The outer link of a SCARA arm is an open housing that joins the elbow drive to a vertical tool shaft 225 mm away. From the elbow axis and the underside, the drive's 94 mm flange bears 14 mm up, with a 72 mm body above it and twelve M3 screws on an 83 mm circle. At the shaft, a nut with a 48 mm pilot enters from below, held by six M4 screws on a 62 mm circle, and a 71.4 mm belt wheel turns from 7 mm up. A deck with the motors rests 49 mm up, located by 4 mm pins at (180.9, ±43.1), and a 3 mm hood fits flush outside from 38 mm up. A small pulley at (149.5, 6) must be reached from below. A 4 mm dowel in the drive's flange, at (-40.1, -10.7), sets the drive's angle, and a bracket for a circuit board stands 49 mm up on two M4 screws at (-52, ±24). Elbow torque peaks at 73 N m, lift force at 390 N, and an end-stop screw 68 mm out takes 1.1 kN. Make 100 a year.

This is a deep tub with bosses all along its wall. Milling it from solid would turn most of a 345 × 140 × 49 mm block into chips, so it is sand cast in A356, with 2° of draft on the walls and about 1.5° on the elbow's ring and the wall's bosses, and only seats and bores are machined.

In plan it is two circles, 70 and 50 mm in radius, and their tangents. The wall is 8.7 mm thick, because its top is cut back 3.4 mm to let the hood sit flush. The floor is 7 mm.

- A raised ring round the elbow leaves a 9 mm thick seat above the 14 mm recess.
- Under the belt wheel the floor is thinned to 4 mm, so that button heads fit below the wheel.
- Elbow and nut bores are H7, and the deck's pin holes are placed within 0.05 mm, since the deck has to line up with the shaft.
- A boss 17 mm high holds the M10 stop screw. This boss and the rib that ties it to the elbow's ring stand 10 mm above the floor. Upright sides would tear the sand as the pattern is drawn, so both have 2° of draft as well, which adds 0.35 mm a side at the floor.
- A 44 mm hole gives access to the small pulley.

The model, in FreeCAD:

```python
"""Outer arm."""

import math
import FreeCAD as App
import Part
from FreeCAD import Vector

Z = Vector(0, 0, 1)
PITCH = {3: 0.5, 4: 0.7, 5: 0.8, 6: 1, 8: 1.25, 10: 1.5}
CLEAR = {3: 3.4, 4: 4.5, 5: 5.5, 6: 6.6, 10: 11}
TIGHT = 0.012
EASY = 0.03
LEAD_IN, DOWEL, DOWEL_PLAY, DOWEL_SEAT = 0.5, (4, 12), 0.1, 7
OUTER_L = 225
STOP_R2 = 68
STOP_SCREW = 10
STOP_BOSS = (22, 17)
ELBOW_SUNK, ELBOW_RECESS, ELBOW_BOSS = 14, 96, (53, 21)  # the elbow's drive stands this far up in the outer arm, which leaves the harness room to turn under it
OUTER_R, SEAM_Z, DECK_Z, OUTER_FLOOR, OUTER_WALL, SEAT_Z, NOSE_SEAT_Z = (70, 50), 38, 49, 7, 8.2, ELBOW_SUNK + 9, 4
LIP_TOP, DECK_INSET = 46, 4.7
COVER_WALL = 3
COVER_PLAY = 0.4
COVER_SCREW_XS = (4, 204)
COVER_SCREW_Z = 42
HOUSING_D = 72
CLOCKING = 75
J2_D, J2_PCD, J2_SCREW = 90, 83, 3
BOLTS = 12
ELBOW_TURN = 90
DECK_SCREW_XS = (19, 124, 186)
DECK_PIN_X = 177
BOSS_INSET = 11
BOSS_D = 13
NUT_RELIEF = 73
HATCH_HOLE = 44
HATCH_PCD = 54
COUNTERSHAFT = (149.5, 6)
NUT_PILOT = 48
NUT_PCD = 62
BRACKET_SCREWS = (-52, 24)
DRAFT = math.tan(math.radians(2))


def ring(pcd, count, z=0, start=0, x=0, y=0):
    """Points on a bolt circle."""
    angles = [math.radians(start + 360 * k / count) for k in range(count)]
    return [Vector(x + pcd / 2 * math.cos(a), y + pcd / 2 * math.sin(a), z) for a in angles]


def drill(points, d, depth, out=Z):
    """Cylinders that go into a face that looks toward out."""
    return [Part.makeCylinder(d / 2, depth, p, out * -1) for p in points]


def tap(points, size, depth, out=Z):
    """A blind thread, with the core hole that runs on under it."""
    return drill(points, size, depth, out) + drill(points, size - PITCH[size], depth + 3 * PITCH[size], out)


def lead_in(points, d, out=Z):
    return [Part.makeCone(d / 2 + LEAD_IN, d / 2, LEAD_IN, p, out * -1) for p in points]


def post(d, z0, z1, points=((0, 0),)):
    return [Part.makeCylinder(d / 2, z1 - z0, Vector(p[0], p[1], z0)) for p in points]


def both(v):
    return -v, v


def link_outline(r0, r1, length, z=0):
    """Two circles and their tangents: the plan of an arm."""
    c = (r0 - r1) / length
    s = math.sqrt(1 - c * c)
    p0, p1 = Vector(r0 * c, r0 * s, z), Vector(r0 * c, -r0 * s, z)
    p2, p3 = Vector(length + r1 * c, -r1 * s, z), Vector(length + r1 * c, r1 * s, z)
    return Part.Wire([
        Part.Arc(p0, Vector(-r0, 0, z), p1).toShape(),
        Part.LineSegment(p1, p2).toShape(),
        Part.Arc(p2, Vector(length + r1, 0, z), p3).toShape(),
        Part.LineSegment(p3, p0).toShape(),
    ])


def clocking(pcd, z=0, turned=0, x=0):
    """The place of a dowel between two screws of a reducer."""
    return ring(pcd, 1, z, CLOCKING + turned, x)


FLANK = (OUTER_R[0] - OUTER_R[1]) / OUTER_L


def flank_normal(side):
    return Vector(FLANK, side * math.sqrt(1 - FLANK**2), 0)


def flank(station, side, inset, z=0):
    """A point on the outer arm's straight flank, or inside it."""
    return Vector(station, 0, z) + flank_normal(side) * (OUTER_R[0] - FLANK * station - inset)


def plan(inset, z):
    return link_outline(OUTER_R[0] - inset, OUTER_R[1] - inset, OUTER_L, z)


def prism(inset, z0, z1):
    """The arm's plan with upright walls."""
    return Part.Face(plan(inset, z0)).extrude(Vector(0, 0, z1 - z0))


def drafted(inset, z0, z1):
    """The arm's plan at z0, drawn in by the draft on its way to z1."""
    sections = [(z0, inset), (z1, inset + abs(z1 - z0) * DRAFT)]
    return Part.makeLoft([plan(i, z) for z, i in sorted(sections)], True, True)


def round_bottom(shape, z, radius):
    return shape.makeFillet(radius, [e for e in shape.Edges if e.BoundBox.ZMax < z + 0.1])


DECK_SCREWS = [flank(x, side, BOSS_INSET, DECK_Z) for x in DECK_SCREW_XS for side in (1, -1)]
DECK_PINS = [flank(DECK_PIN_X, side, BOSS_INSET, DECK_Z) for side in (1, -1)]
BRACKET_SEATS = [Vector(BRACKET_SCREWS[0], y, DECK_Z) for y in both(BRACKET_SCREWS[1])]
LIP_INSET = COVER_WALL + COVER_PLAY


def outer_arm_outside():
    body = round_bottom(drafted(0, SEAM_Z, 0), 0, 10)
    return body.fuse(drafted(0, SEAM_Z, DECK_Z)).removeSplitter()


def outer_arm_casting():
    """An open tub with bosses along its wall. The lip for the cover is cut from the wall's top."""
    low = OUTER_FLOOR - 1
    tub = outer_arm_outside()
    tub = tub.cut(round_bottom(drafted(OUTER_WALL, DECK_Z + 3, OUTER_FLOOR), OUTER_FLOOR, 3))

    bosses = []
    for p in DECK_SCREWS + DECK_PINS + BRACKET_SEATS:
        boss = Part.makeCone(BOSS_D / 2 + 1.2, BOSS_D / 2, DECK_Z - low, Vector(p.x, p.y, low))
        boss.rotate(p, Z, math.copysign(90, p.y))
        bosses.append(boss)

    r, high = STOP_BOSS[0] / 2, STOP_BOSS[1]
    spread = (high - low) * DRAFT  # the draft of the stop screw's boss and its rib
    bosses.append(Part.makeCone(r + spread, r, high - low, Vector(STOP_R2, 0, low)))
    rib = [(-r + 2 - spread, low), (r - 2 + spread, low), (r - 2, high), (-r + 2, high)]
    rib = [Vector(ELBOW_BOSS[0] - 5, y, z) for y, z in rib]
    bosses.append(Part.Face(Part.makePolygon(rib + rib[:1])).extrude(Vector(STOP_R2 - ELBOW_BOSS[0] + 5, 0, 0)))

    elbow = Part.makeCone(ELBOW_BOSS[0] + 0.4, ELBOW_BOSS[0], ELBOW_BOSS[1] - low, Vector(0, 0, low))
    elbow = elbow.makeFillet(2, [e for e in elbow.Edges if e.BoundBox.ZMin > ELBOW_BOSS[1] - 0.1])
    seat = Part.makeCone(J2_D / 2 + 1.5, J2_D / 2 + 1.3, SEAT_Z - ELBOW_BOSS[1], Vector(0, 0, ELBOW_BOSS[1]))
    bosses.append(elbow.fuse(seat).removeSplitter())

    for boss in bosses:
        tub = tub.fuse(boss).removeSplitter()
    return tub


def hatch_screws(z=0, x=0, y=0):
    return ring(HATCH_PCD, 3, z, 60, x, y)


nose = [(OUTER_L, 0)]
arm = outer_arm_casting()
cuts = []
for inset, z in ((LIP_INSET, SEAM_Z), (DECK_INSET, LIP_TOP)):
    cuts.append(prism(-5, z, DECK_Z + 1).cut(prism(inset, z, DECK_Z + 1)))
cuts += post(ELBOW_RECESS, 0, ELBOW_SUNK)
cuts += post(HOUSING_D + EASY, 0, SEAT_Z)
cuts += drill(ring(J2_PCD, BOLTS, SEAT_Z), CLEAR[J2_SCREW], SEAT_Z)
cuts += post(NUT_RELIEF, NOSE_SEAT_Z, OUTER_FLOOR + 1, nose)
cuts += post(NUT_PILOT + EASY, 0, SEAT_Z, nose)
cuts += drill(ring(NUT_PCD, 6, NOSE_SEAT_Z, x=OUTER_L), CLEAR[4], NOSE_SEAT_Z)
cuts += lead_in([Vector(0, 0, ELBOW_SUNK)], HOUSING_D + EASY, -Z)
cuts += lead_in([Vector(OUTER_L, 0, 0)], NUT_PILOT + EASY, -Z)
cuts += drill([Vector(p.x, -p.y, ELBOW_SUNK) for p in clocking(J2_PCD, 0, ELBOW_TURN)], DOWEL[0] + DOWEL_PLAY, 5, -Z)
cuts += post(HATCH_HOLE, 0, OUTER_FLOOR, [COUNTERSHAFT])
cuts += post(3, 0, OUTER_FLOOR, hatch_screws(0, *COUNTERSHAFT))
cuts += drill([Vector(STOP_R2, 0, 0)], STOP_SCREW, STOP_BOSS[1], -Z)
cuts += tap(DECK_SCREWS + BRACKET_SEATS, 4, 11.5)
cuts += drill(DECK_PINS, DOWEL[0] - TIGHT, DOWEL_SEAT)
for side in (1, -1):
    cuts += drill([flank(x, side, LIP_INSET, COVER_SCREW_Z) for x in COVER_SCREW_XS], 3, 6.5, flank_normal(side))
for tool in cuts:
    arm = arm.cut(tool)

result = arm.removeSplitter()
Part.show(result)
```
